This piece joins a robot's torso frame to the hub that turns it at the waist. Datum: the hub's axis and its top face; x is across, y fore and aft.

- Hub: top face 50 mm across with a 24 mm bore, through which six leads run. Six M6 threads on a circle of 37 mm, the first on the x axis.
- Two upright side plates, 8 mm thick, stand on the piece with their middles at x = ±74. Their lower edges have M4 threads at y = −45, 0 and 45.
- A plastic neck cover hangs below, on two 2.9 mm screws from above at x = 0, y = ±45.
- The outer covers leave 160 × 124 mm.
- Load: about 20 kg above it, a 50 N push 370 mm higher up, and 20 N·m of turning torque.
- Needed: 60 a year, for dry indoor use.

All the neighbours meet this piece on two parallel faces, so a flat plate does the job. It is laser-cut from 8 mm aluminium and its screw holes are drilled; nothing needs milling.

The plate is 156 mm wide, flush with the outer faces of the side plates, and 120 mm deep. The centre hole repeats the hub's 24 mm bore, so the leads meet no step. Holes of 6.6, 4.5 and 3.4 mm clear the M6, M4 and 2.9 mm screws.

The worst bending is at the hub's edge. The push makes 18.5 N·m, or 125 N on one side plate, and half the weight adds 100 N. At a lever of 49 mm that is 11 N·m. Counting only a strip as wide as the hub, 50 × 8²/6 = 533 mm³, the stress is 21 MPa. The thickness therefore serves stiffness more than strength.

The model, in CadQuery:

```python
"""Torso base."""

import math
import cadquery as cq


def polar(radius, degrees, x=0, y=0):
    return x + radius * math.cos(math.radians(degrees)), y + radius * math.sin(math.radians(degrees))


def ring_of(radius, count, start=0, x=0, y=0):
    return [polar(radius, start + 360 * k / count, x, y) for k in range(count)]


CENTRE = [(0, 0)]
CLEAR = {2: 2.4, 2.5: 2.9, 3: 3.4, 4: 4.5, 5: 5.5, 6: 6.6, 8: 9}
WAIST_BORE = 24
HUB_BOLTS = ring_of(18.5, 6)
FRAME_T, FRAME_X, FRAME_Y = 8, 70, 62
FRAME_FOOT_Y = (-45, 0, 45)
WAIST_NECK_BOLTS = [(0, 45), (0, -45)]

frame_bolts = [(s * (FRAME_X + FRAME_T / 2), y) for s in (1, -1) for y in FRAME_FOOT_Y]
thickness = FRAME_T
holes = [(WAIST_BORE, CENTRE), (CLEAR[6], HUB_BOLTS), (CLEAR[4], frame_bolts), (CLEAR[3], WAIST_NECK_BOLTS)]

flat = (
    cq.Workplane("XY")
    .box(2 * (FRAME_X + FRAME_T), 2 * FRAME_Y - 4, thickness, centered=(True, True, False))
    .edges("|Z")
    .fillet(8)
)
for d, spots in holes:
    flat = flat.faces(">Z").workplane(origin=(0, 0, thickness)).pushPoints(spots).hole(d)

result = flat
```
